This part carries one wheel drive of a serving robot and lets it swing 8 degrees up and down; 400 are needed a year. Take the pivot pin's axis as datum, midway between its two support blocks, whose inner faces are 92.4 mm apart. The pin is 10 mm, in flanged plastic bushes of 12 mm outside diameter with a 1 mm flange and 6 mm of body. The gearbox face stands 80 mm outboard, with its axis 37 mm above the pin and square to it; it has a 40 mm pilot and four M5 threads on a 52 mm circle. From that face outward, everything must fit in the wheel's recess, 118 mm across at its mouth. Two springs press down with up to 114 N each, 41 mm outboard and 72 mm to either side, on seats 1.5 mm below the pin's axis, round 10 mm bolts with 17 mm stop shoulders above. The wheel pushes up with as much as 108 N, 100 mm outboard. A base plate lies 19 mm below the axis; on it, round each bolt, lies a rubber ring 24 mm across and 5 mm high, the lower stop for the spring seats.

Two arms, a gearbox flange and two spring seats can all come from one blank. I fold it from 5 mm S235 as a U, with a tab turned outward from the foot of each arm. A welded bracket would need more pieces and a jig.

The arms' outer faces are 90 mm apart, which leaves 0.2 mm a side beside the bush flanges. The 5 mm sheet holds most of each bush's body. The bush seats are reamed and the flange holes drilled after bending, so that bending errors don't tilt the gearbox.

The web is 63 mm high, and its corners stay within 56 mm of the wheel's axis, inside the recess. Each spring tab is 34 mm wide. With 114 N acting 27 mm from the arm, it sees 3.1 N m and 22 MPa. Its 13.5 mm hole lets the 10 mm bolt through as the cradle swings, yet catches the 17 mm shoulder as the upper stop. The arms taper towards the pin, where little depth is needed.

CAD program (CadQuery, mm):

```python
"""Drive cradle. The pin's axis, the brief's datum, lies along y at x = 70, z = 38, and its middle at y = 0; x points outboard and z up."""

import cadquery as cq

SIDES = (1, -1)  # left, right
CLEAR = {3: 3.4, 4: 4.5, 5: 5.5, 6: 6.6, 8: 9}  # ISO 273 medium clearance holes
WHEEL_D = 150
AXLE_Z = WHEEL_D / 2
GEAR_X = 150
GEAR_PILOT = 40
GEAR_PCD = 52
PIVOT_X = 70
PIVOT_Z = 38
BUSH_D = 12
CRADLE_T, CRADLE_Y, CRADLE_Z = 5, 45, (45, 108)
SPRING_X, SPRING_Y, SPRING_SEAT, SPRING_TAB = 111, 72, 36.5, (34, 85, 13.5)  # tab: width, reach, hole


def rounded_prism(plane, origin, corners, length):
    """A prism through (point, radius) corners, with the edge nearest to each point rounded."""
    work = cq.Workplane(plane, origin=origin)
    middle = work.plane.origin + work.plane.zDir * (length / 2)
    body = work.polyline([c[:2] for c in corners]).close().extrude(length)
    for u, v, radius in corners:
        if radius:
            corner = middle + work.plane.xDir * u + work.plane.yDir * v
            body = body.edges(cq.selectors.NearestToPointSelector(corner.toTuple())).fillet(radius)
    return body


low, high = CRADLE_Z
web, (tab, reach, hole) = GEAR_X + CRADLE_T / 2, SPRING_TAB
inner = CRADLE_Y - CRADLE_T

# the bent sheet, with an inside radius of one thickness
channel = (
    cq.Workplane(origin=(40, 0, 0))
    .box(GEAR_X + CRADLE_T - 40, 2 * CRADLE_Y, high, centered=(False, True, False))
    .edges("|Z and >X")
    .fillet(2 * CRADLE_T)
)
inside = (
    cq.Workplane(origin=(30, 0, -1))
    .box(GEAR_X - 30, 2 * inner, high + 2, centered=(False, True, False))
    .edges("|Z and >X")
    .fillet(CRADLE_T)
)
side = rounded_prism(
    "XZ",
    (0, 100, 0),
    [
        (PIVOT_X - 13, PIVOT_Z - 13, 12),
        (PIVOT_X + 13, PIVOT_Z - 13, 12),
        (PIVOT_X + 13, low, 5),
        (web + 10, low, 0),
        (web + 10, high, 0),
        (SPRING_X + 6, high, 10),
        (PIVOT_X - 13, PIVOT_Z + 14, 14),
    ],
    200,
)
cradle = channel.cut(inside).intersect(side)

for s in SIDES:  # spring tabs
    seat = rounded_prism(
        "YZ",
        (SPRING_X - tab / 2, 0, 0),
        [
            (s * inner, low + 1, 0),
            (s * inner, SPRING_SEAT - CRADLE_T, 2 * CRADLE_T),
            (s * reach, SPRING_SEAT - CRADLE_T, 0),
            (s * reach, SPRING_SEAT, 0),
            (s * CRADLE_Y, SPRING_SEAT, CRADLE_T),
            (s * CRADLE_Y, low + 1, 0),
        ],
        tab,
    )
    cradle = cradle.union(seat)

spring_holes = (
    cq.Workplane(origin=(0, 0, SPRING_SEAT - 6))
    .pushPoints([(SPRING_X, s * SPRING_Y) for s in SIDES])
    .circle(hole / 2)
    .extrude(12)
)
bush_holes = (
    cq.Workplane("XZ", origin=(PIVOT_X, CRADLE_Y + 5, PIVOT_Z))
    .circle(BUSH_D / 2)
    .extrude(2 * (CRADLE_Y + 5))
)
gear_holes = (
    cq.Workplane("YZ", origin=(web - CRADLE_T, 0, AXLE_Z))
    .circle(GEAR_PILOT / 2 + 0.1)
    .polarArray(GEAR_PCD / 2, 45, 360, 4)
    .circle(CLEAR[5] / 2)
    .extrude(2 * CRADLE_T)
)

result = cradle.cut(spring_holes).cut(bush_holes).cut(gear_holes)
```
